- Top and ends of a housing at the foot of a robot's lamp mast, with electrical units inside. The sides are closed by removable covers.
- Datum: the middle of the base plate's top face; x across, y along.
- Two upright 40 mm square tubes at y ±195 end 197 mm up. They carry this part, and 35 mm square posts slide down into them through it.
- The housing's floor lies 54 mm up.
- M10 screws with 16 mm heads hold the base at (±70, ±220). A driver must reach them from above; rubber plugs for 20 mm holes close its ways afterwards.
- Each side cover takes three M5 screws along its top edge. It also wraps round one end by 30 mm, with two more there.
- A 100 mm square mast stands on top, centred at y −187, with cables running up into it. A lamp cable socket with an M25 thread also sits on top.
- Plants allow 250 mm of width. Drips fall on it.
- 60 a year.

The base screws set the plan size. Each needs a 20 mm way through the top for head and driver, and with a margin for the bends that gives 480 × 176 mm.

One 2 mm S235 sheet, laser-cut and folded, makes the top and both ends, which hang 145 mm down to the housing's floor. Water has no seam to enter at the end folds. The long edges turn down by 22 mm, which stiffens the top and gives the covers' upper screws a flange. Their M5 threads are clinch nuts, since 2 mm of sheet holds too little thread. Left open, the reliefs at the ends of these flanges would be four slots of 5 × 2 mm through the top, one near each corner, and drips would enter there. They are welded shut before the part is coated, and ground flush so that the covers lie flat.

The top rests on the upright tubes and is welded to them. Its post openings are 36 mm square, smaller than the tubes, so the tubes' ends bear on its underside. Diagonally opposite corners are notched to make room for the covers' bends. Each notch leaves a gap of about 5 × 2 mm through the top, which the bend hardly fills, and drips would enter there too. Weld would take the bend's room, so these two gaps must be sealed with silicone once the covers are on, and again whenever they have been off. The model still lacks the silicone in the gaps and the rubber plugs. Two 20 mm holes lead cables into the mast, and a 25.3 mm hole takes the lamp socket.

The part in build123d (millimetres):

```python
"""Pedestal shell. The origin lies in the middle of its top face, 199 above the brief's datum."""

import math
from build123d import *

X, Y, Z = Vector(1, 0, 0), Vector(0, 1, 0), Vector(0, 0, 1)
SIDES = (-1, 1)
CLINCH = {3: (4.2, 6.3, 1.5), 4: (5.4, 7.9, 2), 5: (6.4, 8.7, 2), 6: (8.7, 11, 4)}  # hole, body, height
SHEET = 2
BEARER_Y = (45, 485)
BOSS_X = 70
UNITS = {
    "Fuse block": (-108, 78, 100, 56, 30),
    "Battery socket": (0, 78, 60, 44, 20),
    "Main fuse": (105, 78, 90, 34, 28),
    "Contactor": (-44, 12, 60, 46, 44),
    "Drive fuses": (47, 12, 70, 50, 30),
    "Charge diode": (128, 12, 40, 50, 30),
    "Servo drive": (-35, -60, 104, 52, 26),
    "Safety controller": (190, 55, 130, 80, 40),
    "Computer": (-75, 45, 150, 96, 46),
    "Converter": (20, -60, 90, 50, 26),
    "Ballast": (0, 0, 140, 44, 28),
    "Terminal block": (-120, 0, 70, 62, 24),
    "Lamp terminals": (120, 0, 70, 44, 24),
}
MAST_Y, POST_Y = sum(BEARER_Y) / 2, 195
PEDESTAL_L = 480
PEDESTAL_W = 180
PEDESTAL_Z = (450, 595)
PEDESTAL_FLANGE, COVER_SCREWS_Y, COVER_SCREW_IN = 22, (-145, 0, 145), 13
RETURN_SCREW_X = 70
RETURN_SCREWS_Z = (481, 564)
BOLT_WAY = 20  # lets the mast's screws and their driver through the pedestal
POST = 35
POST_R = 3
LAMP_OUTLET = (20, UNITS["Lamp terminals"][0])
LAMP_PLUG_D = 25
MAST_WAYS, MAST_WAY_D = [(35, -220), (35, -165)], 20


def outline(corners):
    """A face through the corners (u, v) or (u, v, radius)."""
    points, turns, edges = [Vector(c[0], c[1]) for c in corners], [], []
    for k, (p, c) in enumerate(zip(points, corners)):
        a, b = (points[k - 1] - p).normalized(), (points[(k + 1) % len(points)] - p).normalized()
        r, half = c[2] if len(c) > 2 else 0, math.radians(a.get_angle(b)) / 2
        turns.append((p + a * (r / math.tan(half)), p + (a + b).normalized() * (r / math.sin(half) - r), p + b * (r / math.tan(half))) if r else (p,))
    for turn, following in zip(turns, turns[1:] + turns[:1]):
        if len(turn) == 3:
            edges.append(Edge.make_three_point_arc(*turn))
        if (following[0] - turn[-1]).length > 1e-6:
            edges.append(Edge.make_line(turn[-1], following[0]))
    face = Face(Wire(edges))
    return face if face.normal_at().Z > 0 else -face


def oblong(w, h, r=0, at=(0, 0)):
    return outline([(at[0] + u * w / 2, at[1] + v * h / 2, r) for u, v in ((-1, -1), (1, -1), (1, 1), (-1, 1))])


def inset(path, t):
    """The path moved t to its left."""
    ways = [(Vector(b) - Vector(a)).normalized() for a, b in zip(path, path[1:])]
    lefts = [Z.cross(w) for w in [ways[0], *ways, ways[-1]]]
    return [tuple(Vector(p) + (a + b) * (t / (1 + a.dot(b))))[:2] for p, a, b in zip(path, lefts, lefts[1:])]


def folded(path, t):
    """The section of a bent sheet that lies to the left of the path; the inside radius is one thickness."""
    left = [(Vector(b) - Vector(a)).cross(Vector(c) - Vector(b)).Z > 0 for a, b, c in zip(path, path[1:], path[2:])]
    near = zip(path, [0, *(2 * t if turn else t for turn in left), 0])
    far = zip(inset(path, t), [0, *(t if turn else 2 * t for turn in left), 0])
    return outline([(*p, r) for p, r in near] + [(*p, r) for p, r in far][::-1])


def facing(at, z=Z, x=None):
    """The place at a point whose z axis runs along z."""
    return Location(Plane(origin=at, z_dir=z, x_dir=x or (Y if abs(Vector(z).normalized().X) > 0.9 else X)))


def holes(d, points, axis=Z, depth=None):
    with Locations(*[facing(p, axis) for p in points]):
        Hole(d / 2, depth)


def side_flanges(width, y0, y1, depth, t):
    """Folds both edges of a web that lies under z = 0 down, from y0 to y1, with a relief at each end."""
    with Locations(*[(s * width / 2, (y0 + y1) / 2, -t / 2) for s in SIDES]):
        Box(5 * t, y1 - y0 + 2 * t, t, mode=Mode.SUBTRACT)
    extrude(Plane.XZ.offset(-y1) * folded([(width / 2, -depth), (width / 2, 0), (-width / 2, 0), (-width / 2, -depth)], t), y1 - y0)


IMPLEMENT_BOLTS = [(s * BOSS_X, y) for s in SIDES for y in BEARER_Y]
MAST_BOLTS = [(x, y - MAST_Y) for x, y in IMPLEMENT_BOLTS]

half, drop = PEDESTAL_L / 2, PEDESTAL_Z[0] - PEDESTAL_Z[1]
with BuildPart() as shell:
    extrude(Plane.YZ * folded([(half, drop), (half, 0), (-half, 0), (-half, drop)], SHEET), PEDESTAL_W / 2 - SHEET, both=True)
    side_flanges(PEDESTAL_W - 2 * SHEET, -half + 10, half - 10, PEDESTAL_FLANGE, SHEET)
    extrude([oblong(PEDESTAL_W - 2 * SHEET, SHEET, at=(0, s * (half - 10 + SHEET / 2))) for s in SIDES], -SHEET)  # welds fill the flanges' reliefs, flush
    extrude([oblong(POST + 1, POST + 1, POST_R, (0, s * POST_Y)) for s in SIDES], -SHEET, mode=Mode.SUBTRACT)
    extrude([oblong(2 * SHEET, 5 * SHEET, at=(s * (PEDESTAL_W / 2 - SHEET), -s * half)) for s in SIDES], drop, mode=Mode.SUBTRACT)  # room for the covers' bends
    holes(CLINCH[5][0], [(0, y, -COVER_SCREW_IN) for y in COVER_SCREWS_Y], X)
    holes(MAST_WAY_D, MAST_WAYS, Z, 2 * SHEET)
    holes(LAMP_PLUG_D + 0.3, [LAMP_OUTLET], Z, 2 * SHEET)
    holes(BOLT_WAY, MAST_BOLTS, Z, 2 * SHEET)
    holes(CLINCH[5][0], [(s * RETURN_SCREW_X, -s * half, z - PEDESTAL_Z[1]) for s in SIDES for z in RETURN_SCREWS_Z], Y, 2 * SHEET)

result = shell.part
```
